The top deck ties together the posts of a racing quadcopter and covers its electronics. Yearly need: 2,000.

Datum: frame centre, x forward, y left.

- Posts, 6 mm across, M3 from above: (45, ±19) and (-43.5, ±13.5).
- Camera side plates, 2 mm thick, enter from below with tabs 5 mm long and 1.7 mm high at (33.5, ±15.1).
- The camera pivots at x = 38, 17.5 mm below the deck. Its lens, on the centreline, must see out when tilted up 45 degrees.
- A recording camera's mount takes two M2.5 screws at (22.5, ±13.5).
- A reinforcing plate will lie on the front part, so the top must be flat there.
- Propeller discs of 76.2 mm radius are centred at (±90.2, ±90.2); stay clear of them.
- Antenna leads are tied down at the tail.
- Low mass; crashes are normal.

Propellers and lens between them shape this plate. The front ears have a 4 mm radius round the posts and pass 4.1 mm from the propeller discs. Between them the deck is forked back to x = 27.5, so the tilted lens looks up through the gap.

It is routed from 2 mm carbon-epoxy sheet, top face up, with 0.3 mm lead-ins where the screws enter. The sides curve in to a 28.4 mm waist, and two rounded triangular windows take out more mass.

The tab slots measure 5.1 x 2.2 mm. A round cutter can't leave square corners, so reliefs are cut into the long sides, and the ends stay flat across the whole tab. At 2 mm the deck is thicker than the tabs are high, so nothing stands proud under the reinforcing plate.

The mount holes are 3 mm, free for M2.5. Two slots 1.6 mm wide at the tail take cable ties.

The model, in CadQuery:

```python
"""Top deck."""

import math
import cadquery as cq

PLATE_T = 2  # sheet holds 0.2 either way (the camera plates' is picked to 0.1), routed edges 0.1, sizes of tabs and their slots 0.05
FRONT_POST = (45, 19)
REAR_POST = (-43.5, 13.5)
BOLT_HOLE_D = 3.2  # 0.2 of clearance
LEAD_IN = 0.3  # chamfer on the side where a screw enters
EAR_R = 4
TAIL_NOTCH_X, TAIL_NOTCH_FLAT, TAIL_NOTCH_R = -38, 5, 5
TIE_SLOT_X, TIE_SLOT_GAP, TIE_SLOT_L, TIE_SLOT_W = -32.7, 8, 6.6, 1.6
DECK_WAIST_X, DECK_WAIST_W, DECK_SIDE_R = -9, 28.4, 130
FORK_X, FORK_FLAT, FORK_R = 27.5, 12, 4
REAR_WINDOW = (-12.6, -25.3, 9.6)  # point, base, width
FRONT_WINDOW = (2.5, 20, 13.6)
DECK_POINT_R, DECK_CORNER_R = 1.5, 2
MOUNT_X, MOUNT_GAP, MOUNT_HOLE_D = 22.5, 27, 3  # two free holes that clear M2.5
CAMERA_BAY = 28.2  # clears the full-size FPV camera standard: 28 mm wide, M2 side screws
TOP_TAB = (33.5, 5)
TAB_PLAY, TAB_SIDE_PLAY = 0.1, 0.2  # in the slot, along and across
RELIEF_R = 0.85  # lets a square tab seat in routed corners
CHEEK_Y = (CAMERA_BAY + PLATE_T) / 2


def pair(x, y):
    return [(x, y), (x, -y)]


FRONT_POSTS, REAR_POSTS = pair(*FRONT_POST), pair(*REAR_POST)
POSTS = FRONT_POSTS + REAR_POSTS
MOUNT_HOLES = pair(MOUNT_X, MOUNT_GAP / 2)
TIE_SLOTS = pair(TIE_SLOT_X, TIE_SLOT_GAP / 2)


def both_sides(half):
    """A row of (x, y, r) on the +y side, followed by its mirror image."""
    return half + [(x, -y, r) for x, y, r in reversed(half) if y]


def tangent_outline(rounds):
    """A closed wire of arcs (centre x, centre y, radius) and their tangents, anticlockwise; a negative radius is hollow."""
    spans = []
    for (x0, y0, r0), (x1, y1, r1) in zip(rounds, rounds[1:] + rounds[:1]):
        heading = math.atan2(y1 - y0, x1 - x0) - math.asin((r1 - r0) / math.hypot(x1 - x0, y1 - y0))
        out_x, out_y = math.sin(heading), -math.cos(heading)
        spans.append(((x0 + out_x * r0, y0 + out_y * r0), (x1 + out_x * r1, y1 + out_y * r1)))
    wire = cq.Workplane("XY").moveTo(*spans[0][0])
    for (_, end), (following, _) in zip(spans, spans[1:] + spans[:1]):
        wire = wire.lineTo(*end).tangentArcPoint(following, relative=False)
    return wire.close()


def triangle_window(point, base, width, point_r, corner_r):
    """A rounded triangle about the x axis, from its point to its base."""
    way = math.copysign(1, point - base)
    corners = [(base + way * corner_r, way * side * (width / 2 - corner_r), corner_r) for side in (1, -1)]
    return tangent_outline([(point - way * point_r, 0, point_r), *corners])


def tab_slots(tab):
    """The two slots that take the camera plates' tabs. The reliefs lie in the long sides, so each end is flat across the whole tab."""
    middle, length = tab
    length, width = length + TAB_PLAY, PLATE_T + TAB_SIDE_PLAY
    reliefs = [(x + side * (length / 2 - RELIEF_R), y) for x, y in pair(middle, CHEEK_Y) for side in (-1, 1)]
    return (
        cq.Workplane("XY")
        .pushPoints(pair(middle, CHEEK_Y))
        .rect(length, width)
        .extrude(PLATE_T)
        .pushPoints(reliefs)
        .slot2D(width + 2 * RELIEF_R, 2 * RELIEF_R, 90)
        .extrude(PLATE_T)
    )


def tie_slots():
    return cq.Workplane("XY").pushPoints(TIE_SLOTS).slot2D(TIE_SLOT_L, TIE_SLOT_W).extrude(PLATE_T)


TAIL = [(*REAR_POST, EAR_R), (TAIL_NOTCH_X - TAIL_NOTCH_R, TAIL_NOTCH_FLAT / 2, -TAIL_NOTCH_R)]
FORK = [(FORK_X + FORK_R, FORK_FLAT / 2, -FORK_R), (*FRONT_POST, EAR_R)]

outline = [*FORK, (DECK_WAIST_X, DECK_WAIST_W / 2 + DECK_SIDE_R, -DECK_SIDE_R), *TAIL]
deck = tangent_outline(both_sides(outline)).extrude(PLATE_T)
for window in (REAR_WINDOW, FRONT_WINDOW):
    deck = deck.cut(triangle_window(*window, DECK_POINT_R, DECK_CORNER_R).extrude(PLATE_T))
deck = deck.cut(tie_slots()).cut(tab_slots(TOP_TAB))

# in line with the reinforcing plate's
deck = deck.faces(">Z").workplane(origin=(0, 0, 0)).pushPoints(MOUNT_HOLES).hole(MOUNT_HOLE_D)

# M3 clearance holes with their lead-in on the top face
deck = (
    deck.faces(">Z")
    .workplane(origin=(0, 0, 0))
    .pushPoints(POSTS)
    .cskHole(BOLT_HOLE_D, BOLT_HOLE_D + 2 * LEAD_IN, 90)
)

result = deck
```
